A small oil pump sits in a bronze bearing above the sump of a sewing head. It needs a suction pipe, 1,200 a year.

Measure downward from the shaft's axis:
- 15.4 mm: a flat seat, 8.2 mm across, with an M5.5 × 0.5 hole 4.75 deep in its middle and a 2.5 mm port beyond
- 27 mm: the oil's surface
- 43 mm: the sump's floor.

A felt filter cap pushes 4 mm onto a 4 mm round end and stands 2 mm below the mouth. The pump draws about 3 ml/s at full speed. The pipe must unscrew from below, because the bearing can't slide out past it. The joint is set with sealant, and the machine shakes at 100 Hz.

The mouth is put 38.5 mm below the axis. That is 11.5 mm under the oil, and the filter still hangs 2.5 mm above the floor.

It is one piece of free-cutting brass, turned from hexagon bar of 7 mm. Across corners that is 8.1 mm, so it just enters the 8.2 seat. The hexagon runs 16.1 mm down, which brings it within reach of a spanner from below and leaves only the last 7 mm to be turned to 4 mm for the filter. The end is tapered to start the felt.

The thread is 4 mm long with a relief under the hexagon, so the face seats flat. A 2.5 mm bore runs right through, matching the port: 3,000 mm³/s through 4.9 mm² is 0.6 m/s. It leaves 0.75 mm of wall at the thin end.

CAD program (CadQuery, mm):

```python
"""Intake tube, drawn upside down: z = 0 is the seat, 15.4 mm below the shaft's axis, and z points down to the mouth."""

import math

import cadquery as cq

PIPE_D = 4
HOSE_GRIP = 7


def lathe(*corners):
    """Revolves a half section of (radius, z) corners about z."""
    return cq.Workplane("XZ").polyline(corners).close().revolve(360, (0, 0), (0, 1))


PORT_M = 5.5
PORT_HEX = 7
PORT_BORE = 2.5
PORT_SEAT = 15.4
PORT_L = 4
INTAKE_END = 38.5


def fitting(reach, height):
    """A relieved thread under a hexagon, whose face at z = 0 seats on the inner bearing."""
    r, root = PORT_M / 2, PORT_M / 2 - 0.35
    thread = lathe((0, -reach), (root, -reach), (r, 0.35 - reach), (r, -1), (root, -1), (root, 0), (0, 0))
    hexagon = cq.Workplane("XY").polygon(6, PORT_HEX / math.cos(math.pi / 6)).extrude(height)
    return thread.union(hexagon)


end = INTAKE_END

r, top = PIPE_D / 2, end - PORT_SEAT
pipe = lathe((0, 0), (r, 0), (r, top - 0.8), (r - 0.3, top), (0, top))

result = (
    fitting(PORT_L, top - HOSE_GRIP)
    .union(pipe)
    .faces(">Z")
    .workplane(origin=(0, 0, top))
    .hole(PORT_BORE)
)
```
